Inside a 1U rack panel, one part carries three circuit boards and 24 cables. Datum: panel face y = 0, lower edge z = 0, middle x = 0.

- Panel: flange top at z = 1.5, 3 mm fixings at y = 10, x = ±47.25, ±96.55, ±191.05. Back of face at y = 1.5, M3 weld studs at x = ±208.5, z = 35.55, their bases 4.5 mm across and 0.8 mm high.
- Boards: centres x = 0, ±143.8; underside z = 6.5; rear edge y = 66; M3 fixings at ±64 from each centre, y = 21.2 and 61.8. A tool strikes them with 150 N.
- Cables: eight per board, 15.75 mm apart, each tied down. Midway between the two cables of each pair, at y = 79, M3 screws clamp their screens and reach 9.2 mm below the cables' seat.
- Earth: M4 screw at x = -209.5, y = 77.
- Cover: slides on from behind, 434 mm wide inside, underside z = 40.65. M3 screws at x = ±71.9, z = 22; wall at y = 96.6.
- 50 N of cables at y = 88; sag 1 mm at most.
- Nothing below z = 0. Yearly need: 20,000.

Cable weight behind the face wants to tip this part down. Its sides therefore rise to z = 40.35 and end in braces that bolt to the studs, 34 mm above the flange. They also guide the cover, and their sloping edges lift it into place.

It is 1.5 mm DC01 from a progressive die. Zinc plating keeps the surface conductive for the screens.

The floor steps up to a shelf at z = 11.7, so the clamp screws end at z = 2.5, inside the panel's height. Their threads are in drawn collars 2.8 mm long, which give 5.6 turns where the bare sheet gives three.

Eight embossed bosses, 3.5 mm high, bear each board under the tool. Holes of 5.4 mm take pressed-in standoffs.

The rivet holes are slots, since the braces set the depth. Each cable has a T-shaped tab for its tie, and two lugs take the cover's screws.

CAD program (CadQuery, mm):

```python
"""Tray."""

import cadquery as cq

HEIGHT = 43.65
DEPTH = 100
FRONT_T = 1.5
FLANGE_D = 17
CORNER_R = 2  # free corners of the flanges, the cover and the tray
EDGE_BREAK = 0.2  # cut edges of front, cover and tray: the die's roll on one side, the burr brushed off on the other, both as chamfers
BANK_PITCH, PORT_PITCH = 143.8, 15.75
BANKS = [-BANK_PITCH, 0, BANK_PITCH]
PORTS = [(i - 3.5) * PORT_PITCH for i in range(8)]
COLUMNS = [(i - 4) * PORT_PITCH for i in range(9)]  # the lines between the ports
RIVETS = [(bank + x, 10) for bank in BANKS for x in (COLUMNS[1], COLUMNS[7])]
RIVET_HOLE = 3.1
COVER_W = 436
COVER_T = 1
PLAY = 0.5  # room to slide, paint included
COVER_TOP = HEIGHT - FRONT_T - PLAY
COVER_BACK = DEPTH - 2.4
TRAY_T, TRAY_R, TRAY_FRONT = 1.5, 1.2, 2.5
TRAY_W = COVER_W - 2 * (COVER_T + PLAY)
SHELF_W = TRAY_W - 2 * (TRAY_T + TRAY_R)
SIDE_Z, STEP_Y, SHELF_Z = 20, 69, 11.7
SIDE_FRONT, SIDE_BACK = FRONT_T + TRAY_T + TRAY_R, STEP_Y - TRAY_T / 2 - TRAY_R
RAIL_Y, RAIL_Z = 24, COVER_TOP - COVER_T - 0.3  # the cover slides on the sides' tops and on a rest at each rear corner
REST_X, REST_Y, REST_R = 207.5, 81, 4
BRACE_W, BRACE_END, BRACE_HOLE, RIVET_SLOT = 9.6, 203, 5.2, 3.9  # the braces set the tray's depth, so its rivet holes are slots
STUD_X = 208.5
STUD_Z = RAIL_Z - BRACE_W / 2
TAB_ROOT, TAB_NECK, TAB_END, TAB_STEM, TAB_HEAD, TAB_R = 85.5, 91, 95, 5.5, 10.5, 1
LUGS, LUG_W, LUG_Z, LUG_TOP = [-BANK_PITCH / 2, BANK_PITCH / 2], 12, 22, 28
LUG_BACK = COVER_BACK - COVER_T
CLAMPS, COLLAR_H = [(bank + x, 79) for bank in BANKS for x in COLUMNS[1::2]], 1.3
EARTH, EARTH_HOLE = (-209.5, 77), 4.5
STANDOFF_D, STANDOFF_H = 5.4, 5
BOSS_D, BOSS_H = 3.5, STANDOFF_H - TRAY_T
FIXINGS = [(x, y) for x in (-64, 64) for y in (21.2, 61.8)]
BOSSES = [(COLUMNS[0], 38), *[(x, 47) for x in PORTS[1::2]], *[(x, 21.5) for x in COLUMNS[2:7:2]]]  # embossed in the tray, they bear the punch-down blow


def outline(corners):
    """A face from corners (x, y) or (x, y, radius)."""
    face = cq.Sketch().polygon([c[:2] for c in [*corners, corners[0]]])
    for x, y, r in (c for c in corners if len(c) == 3):
        face = face.reset().vertices(cq.selectors.NearestToPointSelector((x, y, 0))).fillet(r)
    return face.reset()


def strip(points, t, r):
    """The section of a bent sheet, from its middle line and inside radius."""
    line = [cq.Vector(*p) for p in points]
    normals = [cq.Vector(0, 0, 1).cross((b - a).normalized()) for a, b in zip(line, line[1:])]
    left, right = [], []
    for p, n1, n2 in zip(line, [normals[0], *normals], [*normals, normals[-1]]):
        across = (n1 + n2) * (t / 2 / (1 + n1.dot(n2)))
        turn = n1.cross(n2).z
        a, b = p + across, p - across
        if abs(turn) < 0.001:  # a free end
            left.append((a.x, a.y))
            right.append((b.x, b.y))
        else:
            left.append((a.x, a.y, r if turn > 0 else r + t))
            right.append((b.x, b.y, r + t if turn > 0 else r))
    return outline(left + right[::-1])


def cut_edges(sheet, t):
    """The square edges along both sides of a sheet, without those that cross its thickness."""
    body = sheet.val()

    def is_cut(edge):
        middle = edge.positionAt(0.5)
        n = [face.normalAt(middle) for face in edge.ancestors(body, "Face").Faces()]
        return abs(n[0].dot(n[-1])) < 0.1 and abs(edge.Length() - t) > 0.001

    return sheet.edges().filter(is_cut)


def tie_tab(x):
    """Corners of a T-tab for a cable tie, from left to right."""
    half = [(TAB_STEM / 2, TAB_ROOT), (TAB_STEM / 2, TAB_NECK), (TAB_HEAD / 2, TAB_NECK), (TAB_HEAD / 2, TAB_END)]
    return [(x - dx, y, TAB_R) for dx, y in half] + [(x + dx, y, TAB_R) for dx, y in reversed(half)]


def side_slope():
    """Corners (y, z) of the tray's side, from the rear: a ramp that lifts the cover's front edge between the flanges."""
    return [(SIDE_BACK, SIDE_Z, CORNER_R), (RAIL_Y, RAIL_Z, REST_R)]


mid = TRAY_T / 2
floor, shelf, side, lug = FRONT_T + mid, SHELF_Z - mid, TRAY_W / 2 - mid, LUG_BACK - mid

# braces, which lie against the panel's back
brace = (
    cq.Workplane("XY", origin=(0, 0, STUD_Z - BRACE_W / 2))
    .placeSketch(strip([(side, FLANGE_D), (side, floor), (BRACE_END, floor)], TRAY_T, TRAY_R))
    .extrude(BRACE_W)
    .edges("<X and |Y")
    .fillet(CORNER_R)
    .cut(cq.Workplane("XZ").center(STUD_X, STUD_Z).circle(BRACE_HOLE / 2).extrude(-SIDE_FRONT))
)
brace = cut_edges(brace, TRAY_T).chamfer(EDGE_BREAK)

# lugs for the cover screws
cover_lug = (
    cq.Workplane("YZ", origin=(-LUG_W / 2, 0, 0))
    .placeSketch(strip([(TAB_ROOT - 1, shelf), (lug, shelf), (lug, LUG_TOP)], TRAY_T, TRAY_R))
    .extrude(LUG_W)
    .edges(">Z and |Y")
    .fillet(CORNER_R)
)
cover_lug = cut_edges(cover_lug, TRAY_T).chamfer(EDGE_BREAK)

# rear rests, which hold the cover's holes at the lugs' threads
rest = (
    cq.Workplane("XZ", origin=(0, TAB_END, 0))
    .placeSketch(strip([(REST_X, shelf), (side, shelf), (side, RAIL_Z)], TRAY_T, TRAY_R))
    .extrude(TAB_END - REST_Y)
    .edges(">Z and |X")
    .fillet(REST_R)
)
rest = cut_edges(rest, TRAY_T).chamfer(EDGE_BREAK)

# floor, step and shelf with its tie tabs
tabs = [corner for bank in BANKS for x in PORTS for corner in tie_tab(bank + x)]
rim = outline([
    (-SHELF_W / 2, TAB_ROOT - 1),
    (-SHELF_W / 2, TAB_ROOT),
    *tabs,
    (SHELF_W / 2, TAB_ROOT),
    (SHELF_W / 2, TAB_ROOT - 1),
])
base = (
    cq.Workplane("YZ", origin=(-SHELF_W / 2, 0, 0))
    .placeSketch(strip([(TRAY_FRONT, floor), (STEP_Y, floor), (STEP_Y, shelf), (TAB_ROOT, shelf)], TRAY_T, TRAY_R))
    .extrude(SHELF_W)
    .union(cq.Workplane("XY", origin=(0, 0, SHELF_Z - TRAY_T)).placeSketch(rim).extrude(TRAY_T))
)
base = cut_edges(base, TRAY_T).chamfer(EDGE_BREAK)

# sides, they guide the cover
wall = (
    cq.Workplane("YZ", origin=(side - mid, 0, 0))
    .placeSketch(outline([(SIDE_FRONT, SHELF_Z), (SIDE_BACK, SHELF_Z), *side_slope(), (SIDE_FRONT, RAIL_Z)]))
    .extrude(TRAY_T)
)
sides = (
    cq.Workplane("XZ", origin=(0, SIDE_BACK, 0))
    .placeSketch(strip([(-side, SHELF_Z), (-side, floor), (side, floor), (side, SHELF_Z)], TRAY_T, TRAY_R))
    .extrude(SIDE_BACK - SIDE_FRONT)
    .union(wall)
    .union(wall.mirror("YZ"))
)
sides = cut_edges(sides, TRAY_T).chamfer(EDGE_BREAK)

tray = base.union(sides)
for part in (brace, rest):
    tray = tray.union(part).union(part.mirror("YZ"))
for x in LUGS:
    tray = tray.union(cover_lug.translate((x, 0, 0)))

# collars, tapped M3
clamps = cq.Workplane("XY", origin=(0, 0, SHELF_Z)).pushPoints(CLAMPS)
threads = cq.Workplane("XZ", origin=(0, LUG_BACK, 0)).pushPoints([(x, LUG_Z) for x in LUGS])
tray = (
    tray.union(clamps.circle((3 + TRAY_T) / 2).extrude(-(TRAY_T + COLLAR_H)))
    .union(threads.circle((3 + TRAY_T) / 2).extrude(TRAY_T + COLLAR_H))
    .cut(clamps.circle(3 / 2).extrude(-(TRAY_T + COLLAR_H), combine=False))
    .cut(threads.circle(3 / 2).extrude(TRAY_T + COLLAR_H, combine=False))
)

cone = cq.Solid.makeCone(BOSS_D / 2 + BOSS_H, BOSS_D / 2, BOSS_H)
bosses = (
    cq.Workplane("XY")
    .pushPoints([(bank + x, y) for bank in BANKS for x, y in BOSSES])
    .eachpoint(lambda loc: cone.moved(loc), True)
)
tray = tray.union(bosses.translate((0, 0, FRONT_T + TRAY_T))).cut(bosses.translate((0, 0, FRONT_T)))

tray = (
    tray.copyWorkplane(cq.Workplane("XY"))
    .pushPoints([EARTH])
    .circle(EARTH_HOLE / 2)
    .cutThruAll()
    .pushPoints([(bank + x, y) for bank in BANKS for x, y in FIXINGS])
    .circle(STANDOFF_D / 2)
    .cutThruAll()
    .pushPoints(RIVETS)
    .slot2D(RIVET_SLOT, RIVET_HOLE, 90)
    .cutThruAll()
)

result = tray
```
